Behind a battery's front panel, 13 W from a circuit board's transistors must be gathered and led into a metal block 130 wide and 90 high, centred 7.5 below the board's middle; 300 sets are built a year. Seen from behind and measured from that middle, the board is 102 × 314, its M3 screws are at x 47, y -152, 29 and 152, and at x -47, y -152, 5.5 and 152, and the transistors heat a field 80 wide from y -124.5 to 25.5. Between block and board there are 4 mm, of which a soft pad takes 2, and plug headers 10 deep, which need 4 mm free round their pins and plugs, lie on the left edge from y 34.5 to 140.5, on the right from 57.5 to 69.5, and on the lower edge from x -27 to 7.

The block covers only the upper half of the hot field, so the plate has to carry the rest upward. About 72/150 of the 13 W, or 6.2 W, enters along the 72 mm below the block. In 2 mm aluminium that costs about 6.2 × 0.072 / (2 × 138 × 0.000204) = 8 K; steel, at a third of the conductivity, would cost over 20.

The 2 mm also fill what the pad leaves of the gap. The plate has the board's outline and its six screw places, with 3.2 holes, so the same screws hold both.

It is cut back 14 mm at the headers: their 10 and 4 more. The four on the left share one cut 114 long, and the right and lower edges have one each. None reaches the heated field. The plate is flat, so the laser does all the shaping, and it is then anodised black.

The model, in build123d:

```python
"""BMS base plate. Cut back at the headers, for their pins and for the fingers on their plugs."""

from build123d import *

CELLS = 8  # a tier
PCB_HOLE = 3.2
PCB_CORNER = 3
HEADER_DEEP, HEADER_PITCH, TWO_ROWS = 10, 2, (20, 22, 24)  # side-entry JST PH, and PHD for those with two rows; their pins lie so far inside the edge
BMS_Z, BMS_HOLES, BMS_MIDDLE_DZ = 204.5, (94, 304), (29, 5.5)
BMS_SCREWS = [(sx * BMS_HOLES[0] / 2, BMS_Z + dz) for sx, middle in zip((-1, 1), BMS_MIDDLE_DZ) for dz in (-BMS_HOLES[1] / 2, middle, BMS_HOLES[1] / 2)]
BMS = (102, 314)
HEAT_PLATE = 2
PLATE_ROOM = 4
BMS_PLUGS = {"lower": (1, 251), "upper": (1, 287), "supply": (1, 323), "button": (1, 340), "screen": (-1, 268)}  # each header's side and height
BMS_PLUG_X = 10  # the communication header, on the lower edge
BMS_PINS = {
    "lower": "T2 GND T1 GND " + " ".join(f"TAP{k} READ{k}" for k in range(CELLS, -1, -1)),
    "upper": "T4 GND T3 GND " + " ".join(f"TAP{k} READ{k}" for k in range(2 * CELLS, CELLS, -1)),
    "supply": "B+ - -",
    "button": "BUTTON GND RING GND",
    "screen": "GND SCREEN_RX SCREEN_TX - +12V",
    "comm": "+5V GND SDA SCL RESET CAN_TX CAN_RX INV_TX INV_RX INV_DE BANK_TX BANK_RX BANK_DE PC_TX PC_RX GND",
}
BMS_WAYS = {name: len(pins.split()) for name, pins in BMS_PINS.items()}


def on_bms(x, z):
    """A place on the panel, seen from behind, from the middle of the BMS."""
    return -x, z - BMS_Z


def bms_outline():
    with BuildSketch() as outline:
        RectangleRounded(*BMS, PCB_CORNER)
        with Locations([on_bms(*p) for p in BMS_SCREWS]):
            Circle(PCB_HOLE / 2, mode=Mode.SUBTRACT)
    return outline.sketch


def header_length(ways):
    return (ways // 2 + 1 if ways in TWO_ROWS else ways + 1) * HEADER_PITCH


deep = 2 * (HEADER_DEEP + PLATE_ROOM)
with BuildPart() as part:
    extrude(bms_outline(), HEAT_PLATE)
    with BuildSketch():
        for edge in (-1, 1):
            ends = [z + end * (header_length(BMS_WAYS[name]) / 2 + PLATE_ROOM) for name, (side, z) in BMS_PLUGS.items() if side == edge for end in (-1, 1)]
            with Locations(on_bms(edge * BMS[0] / 2, min(ends))):
                RectangleRounded(deep, max(ends) - min(ends), PCB_CORNER, align=(Align.CENTER, Align.MIN))
        with Locations(on_bms(BMS_PLUG_X, BMS_Z - BMS[1] / 2)):
            RectangleRounded(header_length(BMS_WAYS["comm"]) + 2 * PLATE_ROOM, deep, PCB_CORNER)
    extrude(amount=HEAT_PLATE, mode=Mode.SUBTRACT)

result = part.part
```
